A floor robot blows its cleaned air out at the rear through an opening in the shell. This piece fills that opening.
- Datum: floor under the body's centre, z up, y across; mm.
- Shell wall: outer radius 159.5 at z 14, leaning in by 0.6 degrees, 2.3 thick.
- Opening: 164 wide at z 47.5, 142 wide at z 63.5, upper corners of radius 7, open at the foot.
- A water tank slides past below z 47.5. Inside, a ledge of the chassis reaches up to z 49.5.
- The blower's outlet, 10 x 21, points at the opening between y 10 and 32, z 52 to 62. Pass its air with at least 1.5 times that area.
- No finger may enter in front of the outlet.
- Outer face flush with the shell. 60,000 a year.

The outlet measures about 210 mm², so at least 320 mm² must stay open. Four level slots of 29 x 1.8 mm and four slanted ones of 11.5 x 4.6 mm give about 400 mm². One of the narrow level slots lies before the outlet, where a finger must not enter, and one along the outlet's lower edge; the other two mirror them across the centre line. The slanted slots lie further out, and two more on each side are blind, 0.8 mm deep. So only about 45 mm² faces the outlet. The rest of the air spreads to the other slots through the gap of 7 to 10 mm between the blower's mouth and the grille, which leaves it about 370 mm² at the mouth's top and sides.

The piece is moulded in ABS, like a cut from the shell's own wall: the same cone and the same 2.3 mm thickness, with 0.25 to 0.35 mm of gap at its edges. A 1.4 mm flange behind it overlaps the shell by at least 2.5 mm. It sets the face flush and gives a surface to weld. The flange stops at z 49.8, just above the chassis's ledge.

The part in build123d (millimetres):

```python
"""Grille."""

from functools import cache
from math import radians, tan
from build123d import *

DEEP_DRAFT = 0.6  # polished walls deeper than 15
SIDES = (-1, 1)  # right, left
RADIUS = 159.5
SKIN = 2.3
FLOOR_Z = 14
GRILLE_FOOT, GRILLE_HEAD, GRILLE_TOP = 82, 71, 63.5
SLANT_Y, SLANT_PITCH, SLANT_Z, SLANT_ANGLE = 37.5, 10.3, 55, 66
ROOF_UNDER, ROOF_Z = 47.5, 49.5  # roof of the tank's pocket in the chassis
ADD, CUT, COMMON = Mode.ADD, Mode.SUBTRACT, Mode.INTERSECT


def lean(height, draft=DEEP_DRAFT):
    return height * tan(radians(draft))


def turned(points, mode=ADD):
    """Revolves a profile of (radius, z) about z."""
    with BuildSketch(Plane.XZ) as profile:
        Polygon(*points, align=None)
    revolve(profile.sketch, Axis.Z, mode=mode)


def grille_outline(grow=0.0):
    """The grille as seen from behind."""
    with BuildSketch(Plane.YZ.offset(-120)) as outline:
        Polygon((-GRILLE_FOOT - 5 - grow, ROOF_UNDER - 7), (GRILLE_FOOT + 5 + grow, ROOF_UNDER - 7), (GRILLE_HEAD + grow, GRILLE_TOP + grow), (-GRILLE_HEAD - grow, GRILLE_TOP + grow), align=None)
        fillet(outline.vertices().group_by(Axis.Y)[-1], 7 + grow)
    return outline.sketch


def wall_band(outer, inner, z0, z1, mode=ADD):
    """A ring that follows the side wall's draft, between these distances from its outer face."""
    turned([(RADIUS + d - lean(z - FLOOR_Z), z) for d, z in ((inner, z0), (outer, z0), (outer, z1), (inner, z1))], mode)


@cache
def make_grille():
    with BuildPart() as flange:
        wall_band(-SKIN, -SKIN - 1.4, ROOF_Z + 0.3, GRILLE_TOP + 5)
        extrude(grille_outline(2.5), amount=-50, mode=COMMON)
        extrude(grille_outline(-1.5), amount=-50, mode=CUT)
    with BuildPart() as blind:
        with BuildSketch(Plane.YZ.offset(-120)) as slots:
            for side in SIDES:
                with Locations(*[(side * (SLANT_Y + k * SLANT_PITCH), SLANT_Z) for k in (2, 3)]):
                    SlotOverall(11.5, 4.6, rotation=side * SLANT_ANGLE)
        extrude(slots.sketch, amount=-50)
        wall_band(1, -0.8, ROOF_UNDER, GRILLE_TOP, COMMON)
    with BuildPart() as grille:
        wall_band(0, -SKIN, ROOF_UNDER, GRILLE_TOP + 1)
        extrude(grille_outline(-0.25), amount=-50, mode=COMMON)
        add(flange.part)
        add(blind.part, mode=CUT)
        with BuildSketch(Plane.YZ.offset(-120)) as slots:
            for side in SIDES:
                with Locations(*[(side * (SLANT_Y + k * SLANT_PITCH), SLANT_Z) for k in (0, 1)]):
                    SlotOverall(11.5, 4.6, rotation=side * SLANT_ANGLE)
                with Locations((side * 16, SLANT_Z + 1.5), (side * 16, SLANT_Z - 3.5)):
                    SlotOverall(29, 1.8)
        extrude(slots.sketch, amount=-50, mode=CUT)
    return grille.part


result = make_grille()
```
